This is the white outer shoulder of a gesturing mannequin. It joins the arm to the torso's drive, limits its swing and brings out its leads. Keep it light. The datum is where the arm's axis, splayed 7° outward, meets the shoulder axis.

- Torso face: 41 mm inboard, with a 64 mm hole centred 3.5 mm behind the shoulder axis and 4 mm below it. Screw heads round the hole reach to 36.8 mm inboard.
- Drive hub: flange face 35 mm inboard, four M3 screws on a 32 mm circle, 24 mm boss reaching to 15 mm inboard. Its clamp screw is turned from the rear, 8 mm up and 22 mm inboard.
- Steel plate, 45 to 49 mm inboard: arc slot, 10 mm wide at 26 mm radius. With the arm hanging, work from the rear, 5° below level. The slot's centre line runs 12° past the −30° to 120° swing.
- Lead socket: 8 × 5.4 mm, 10 mm deep, facing the torso.
- Twist unit: 80.4 mm across, in an 86 mm round mouth 108 mm down the arm. Radial screws: front, 24 mm down; front-inboard, outboard and rear, 80 mm down.
- Pin: 3 × 36 mm steel dowel, 8 mm deep in the upper front. Its line passes 10 mm inboard of the datum and 12 mm above it, and points forward, 6° outboard and 17° up.

A push gives 17.4 N m at the stops. 40 a year.

Forty a year would not pay for a mould, and the inside is full of seats, so I sinter the cap in PA12 and paint it. The skin is 1.6 mm thick. It grows to 2.6 mm for 33 mm above the mouth, where the twist unit seats, and to 5 mm at the flat face. A 7 mm pad takes the hub's screws in threaded inserts.

A hollow lug on that face serves as both stop and lead way. It is 9 mm wide in the 10 mm slot and its centre line spans 10° to each side, so it touches about 3° past the working swing. At the stop it takes 17.4 / 0.026 = 670 N, some 12 mm from its root, or about 23 MPa. Its tip holds the lead socket, so drawing the arm off brings the plug out into the open.

An 8 mm hole in the back admits the key for the clamp screw. The radial screws sit in spot-faced bosses. The front has a blind hole for a 3 mm pin. The pin stands 36 − 8 = 28 mm out, about 1.48 m above the floor, where a bare end could injure an eye. So I ask the pin's designer for a 12 mm plastic ball on that end, bored 8 mm deep and glued on with epoxy before the figure is shown. The ball reaches 12 − 8 = 4 mm past the steel, so 32 mm out in all, and stays clear of the skin. The cap itself needs only the hole for the pin.

The model, in build123d:

```python
"""Left shoulder cap."""

import functools
import math
from bisect import bisect
from itertools import accumulate
from build123d import *

SHOULDER_Y = 228
SPLAY = 7  # the arm hangs this far out from the plumb line
RING_DROP = 113
FACE_Y = 187
WALL, ARM_WALL, CAP_FACE_T = 4, 1.6, 5
RING_R, RING_GAP, SHOULDER_GAP = 43, 10, 6
CAP_END = RING_GAP / 2 - RING_DROP
CAP_ROWS = [(CAP_END, -RING_R, RING_R, -RING_R, RING_R, 2), (-92, -RING_R, RING_R, -RING_R, RING_R, 2), (-60, -45, 45, -58, 44, 2.1), (-22, -48, 48, -76, 42, 2.2),
            (10, -48, 47, -84, 35, 2.3), (30, -42, 41, -84, 16, 2.3), (43, -31, 30, -80, -14, 2.1), (53, -18, 17, -76, -44, 2)]
CROWN_PINS, CROWN_PIN_D, CROWN_PIN_IN = (((-5, 10, 12), (0.4, 0.25, 0.9), 24), ((0, -10, 12), (0.95, 0.1, 0.3), 36)), 3, 8
M3_INSERT = 4
HUB_FACE = WALL + SHOULDER_GAP
HUB_D = 41
HUB_PCD = 32
HUB_BOSS_D = 24
HUB_END = 30
PINCH_X = -8
PINCH_Z = 23
PINCH_SEAT = 4
KEY_HOLE = 8
SNOUT_W = 9
SNOUT_ARC = 10
SNOUT_BORE, BORE_ARC = 6.6, 6  # defaults of snout(); this cap's lead way takes TAIL_BORE and TAIL_ARC instead
PLATE_T = 4
PLATE_Y = FACE_Y - WALL
SHOULDER_SLOT_R, SHOULDER_SNOUT = 26, -175
SNOUT_TIP = PLATE_Y - PLATE_T - 0.5 - SHOULDER_Y  # y in the left cap
PLUG_W = 8
PLUG_T = 5.4
SOCKET_TAIL = 10
TAIL_PLAY = 0.15
TAIL_BORE = 4
TAIL_ARC = 3
MOUTH_WALL = 2.6
CAP_BAND = 33
SEAT_R = RING_R - MOUTH_WALL - 0.2
HUB_PAD_T = 7
CAP_SCREWS = [(0, -24), (90, -80), (180, -80), (-45, -80)]  # angle from the front, z
ARMPIT_SINK = 2  # the last of them lies where the cap swells, and is sunk to reach as far as the others


def between(rows, z):
    """The row at z, on curves that pass through the given rows and never overshoot them."""
    k = min(max(sum(r[0] <= z for r in rows) - 1, 0), len(rows) - 2)
    rate = lambda j: [(v - u) / (rows[j + 1][0] - rows[j][0]) for u, v in zip(rows[j], rows[j + 1])]
    slope = lambda j: [2 * p * q / (p + q) if p * q > 0 else 0 for p, q in zip(rate(max(j - 1, 0)), rate(min(j, len(rows) - 2)))]
    h = rows[k + 1][0] - rows[k][0]
    t = (z - rows[k][0]) / h
    return [(1 + 2 * t) * (1 - t) ** 2 * a + t * (1 - t) ** 2 * h * p + t * t * (3 - 2 * t) * b + t * t * (t - 1) * h * q for a, b, p, q in zip(rows[k], rows[k + 1], slope(k), slope(k + 1))]


def blend(rows, step):
    """Faired rows at even steps along the surface."""
    rise = (rows[-1][0] - rows[0][0]) / 600
    fine = [between(rows, rows[0][0] + rise * k) for k in range(601)]
    run = [0, *accumulate(math.hypot(rise, 0.7 * max(abs(v - u) for u, v in zip(a[1:5], b[1:5]))) for a, b in zip(fine, fine[1:]))]
    count = round(run[-1] / step)
    spots = [(bisect(run, s := run[-1] * k / count) - 1, s) for k in range(1, count)]
    out = [fine[0], *(between(rows, fine[i][0] + rise * (s - run[i]) / (run[i + 1] - run[i])) for i, s in spots), fine[-1]]
    return [out[0], *([(a + 4 * b + c) / 6 for a, b, c in zip(*three)] for three in zip(out, out[1:], out[2:])), out[-1]]


def oval(count, back, front, inner=0):
    """Points round a unit section. Fullness 2 is an ellipse; inner adds to it on the -y side."""
    for k in range(count):
        u, v = -math.cos(2 * math.pi * k / count), -math.sin(2 * math.pi * k / count)
        n = (back + front) / 2 + (front - back) / 2 * u + inner * min(v, 0) ** 2
        r = (abs(u) ** n + abs(v) ** n) ** (-1 / n)
        yield u * r, v * r


def run_out(net, low=5, high=5):
    """Further sections past the ends, which are cut off again."""
    on = lambda end, near, k: [p + Vector((p.X - q.X) * s, (p.Y - q.Y) * s, (p.Z - q.Z) * k) for p, q in zip(end, near) for s in [2 * (1 - 0.6 ** k)]]
    return [*(on(net[0], net[1], k) for k in range(low, 0, -1)), *net, *(on(net[-1], net[-2], k) for k in range(1, high + 1))]


def limb_net(rows, step):
    return [[Vector((back + front) / 2 + (front - back) / 2 * u, (inner + outer) / 2 + (outer - inner) / 2 * v, z) for u, v in oval(24, n, n)] for z, back, front, inner, outer, n in blend(rows, step)]


def inset(net, wall):
    """The same sections, one wall further in."""
    out = []
    for i, ring in enumerate(net):
        below, above = net[max(i - 1, 0)], net[min(i + 1, len(net) - 1)]
        normals = [(ring[(k + 1) % len(ring)] - ring[k - 1]).cross(above[k] - below[k]).normalized() for k in range(len(ring))]
        if i in (0, len(net) - 1):
            normals = [Vector(n.X, n.Y, 0) / (1 - n.Z ** 2) for n in normals]
        out.append([p - n * wall for p, n in zip(ring, normals)])
    return out


def section(ring, seam):
    ring, half = ring[seam:] + ring[:seam], len(ring) // 2
    way = lambda k: (ring[k + 1] - ring[k - 1]) * (2 / 3) - (ring[k + 2] - ring[k - 2]) / 12
    steps = list(range(half + 1))
    return Wire([Edge.make_spline(ring[:half + 1], [way(0), way(half)], parameters=steps, scale=False),
                 Edge.make_spline(ring[half:] + ring[:1], [way(half), way(0)], parameters=steps, scale=False)])


def skin(net, wall=0, seam=0):
    return Solid.make_loft([section(ring, seam) for ring in (inset(net, wall) if wall else net)])


def slab(x=(-400, 400), y=(-400, 400), z=(-400, 1700)):
    return Solid.make_box(x[1] - x[0], y[1] - y[0], z[1] - z[0], Plane((x[0], y[0], z[0])))


def rod(d, z0, z1, at=Location()):
    return at * Solid.make_cylinder(d / 2, z1 - z0, Plane.XY.offset(z0))


def facing(origin, way):
    """A place whose z points that way."""
    return Location(Plane(origin, z_dir=way))


def polar(r, angle, z=0):
    return Vector(r * math.cos(math.radians(angle)), r * math.sin(math.radians(angle)), z)


def circle_of(pcd, z=0, start=0, count=4):
    return [Pos(polar(pcd / 2, start + 360 * k / count, z)) for k in range(count)]


def strike(body, origin, way):
    """Where a line from inside leaves the body."""
    origin, way = Vector(origin), Vector(way).normalized()
    return max((p for p, _ in body.find_intersection_points(Axis(origin, way))), key=lambda p: (p - origin).dot(way))


@functools.cache
def cap_body(wall=0):
    flat = FACE_Y + SHOULDER_GAP - SHOULDER_Y
    tube = skin(run_out(limb_net(CAP_ROWS, 7), 4, 0), wall, 9) & slab(z=(CAP_END - wall, 60))
    return ((Rot(SPLAY, 0, 0) * tube) & slab(y=(flat + wall * 1.5, 100))).solid()


def pose(angles, side):
    return angles[side > 0]


def shoulder_hub_in_cap(side):
    """Turned so that the head of the clamp screw looks to the rear on both sides."""
    return Location(Plane((0, side * (PLATE_Y - SHOULDER_Y), 0), x_dir=(0, 0, -side), z_dir=(0, side, 0)))


def socket_in_cap(side):
    """At the snout's tip, with z toward the torso and x away from the shoulder's axis."""
    out = polar(1, SHOULDER_SNOUT)
    return Location(Plane((SHOULDER_SLOT_R * out.X, side * SNOUT_TIP, SHOULDER_SLOT_R * out.Y), x_dir=(out.X, 0, out.Y), z_dir=(0, -side, 0)))


def radial_seats(body, screws, tilt=Location()):
    """Spot faces for screws that point at the limb's axis, with z outward."""
    seats = []
    for angle, z in screws:
        centre, way = (tilt * Pos(0, 0, z)).position, (tilt * Pos(polar(1, angle))).position
        seats.append(facing(strike(body, centre, way) - way * 0.4, way))
    return seats


def seat_on(place, side):
    return facing(Vector(place.position.X, side * place.position.Y, place.position.Z), Vector((way := Plane(place).z_dir).X, side * way.Y, way.Z))


@functools.cache
def cap_seats():
    *seats, armpit = radial_seats(cap_body(), CAP_SCREWS, Rot(SPLAY, 0, 0))
    return [*seats, armpit * Pos(0, 0, -ARMPIT_SINK)]


@functools.cache
def crown_seat(side):
    start, way, _ = pose(CROWN_PINS, side)
    return seat_on(facing(strike(cap_body(), start, way), way), side)


PINCH_AT = facing((PINCH_X, PINCH_SEAT, PINCH_Z), (0, 1, 0))


def arc_slot(r, low, high, past, width):
    with BuildSketch() as slot:
        SlotArc(Edge.make_circle(r, start_angle=low - past, end_angle=high + past), width)
    return slot.sketch


def snout(plane, r, angle, length, bore=(BORE_ARC, SNOUT_BORE)):
    """The stop that runs in the slot, and the leads' way through it."""
    return [Solid.extrude((plane * arc_slot(r, angle, angle, arc, width)).face(), plane.z_dir * length) for arc, width in ((SNOUT_ARC, SNOUT_W), bore)]


def hub_pad(at):
    """What a printed piece adds and loses where the hub is screwed to it."""
    return rod(HUB_D + 2, HUB_FACE + 0.5, HUB_FACE + HUB_PAD_T, at), [rod(HUB_BOSS_D + 0.4, 0, HUB_END, at), *(rod(M3_INSERT, 0, HUB_FACE + 8, at * p) for p in circle_of(HUB_PCD, 0, 45))]


def mouth_band(z0, z1):
    return rod(4 * RING_R, z0, z1) - rod(2 * (RING_R - MOUTH_WALL), z0, z1)


def plug_block(over, z0, z1):
    return slab((-PLUG_T / 2 - over, PLUG_T / 2 + over), (-PLUG_W / 2 - over, PLUG_W / 2 + over), (z0, z1))


@functools.cache
def cap_shell():
    face_inside = FACE_Y + SHOULDER_GAP + CAP_FACE_T - SHOULDER_Y
    stop, lead_way = snout(Plane.XZ.offset(-face_inside), SHOULDER_SLOT_R, SHOULDER_SNOUT, face_inside - SNOUT_TIP, (TAIL_ARC, TAIL_BORE))
    pocket = socket_in_cap(1) * plug_block(TAIL_PLAY, -SOCKET_TAIL, 1)
    pad, hub_holes = hub_pad(shoulder_hub_in_cap(1))
    with BuildPart() as cap:
        add(cap_body())
        add(cap_body(ARM_WALL) - slab(y=(-100, face_inside), z=(-64, 100)) - Rot(SPLAY, 0, 0) * mouth_band(CAP_END - 5, CAP_END + CAP_BAND), mode=Mode.SUBTRACT)
        add([pad, stop])
        for (_, z), seat in zip(CAP_SCREWS, cap_seats()):
            depth = (seat.position - (Rot(SPLAY, 0, 0) * Pos(0, 0, z)).position).length - SEAT_R
            add(rod(9, -depth, -0.5, seat))
        add([*hub_holes, lead_way, pocket, *(h for seat in cap_seats() for h in (rod(3.3, -9, 0, seat), rod(6.2, 0, 3 + ARMPIT_SINK, seat)))], mode=Mode.SUBTRACT)
    return cap.part


def key_hole(side):
    """Through the cap's back to the hub's clamp screw. One turn of it lets the arm slide off its shaft, which draws the arm's plug out into the open."""
    return rod(KEY_HOLE, HUB_BOSS_D, 2 * RING_R, shoulder_hub_in_cap(side) * PINCH_AT)


def crown_boss(side):
    return rod(3 * CROWN_PIN_D, -CROWN_PIN_IN - ARM_WALL, -1.2, crown_seat(side))


def crown_hole(side):
    return rod(CROWN_PIN_D + 0.2, -CROWN_PIN_IN, 2, crown_seat(side))


with BuildPart() as left:
    add(cap_shell())
    add(crown_boss(1))
    add([crown_hole(1), key_hole(1)], mode=Mode.SUBTRACT)

result = left.part
```
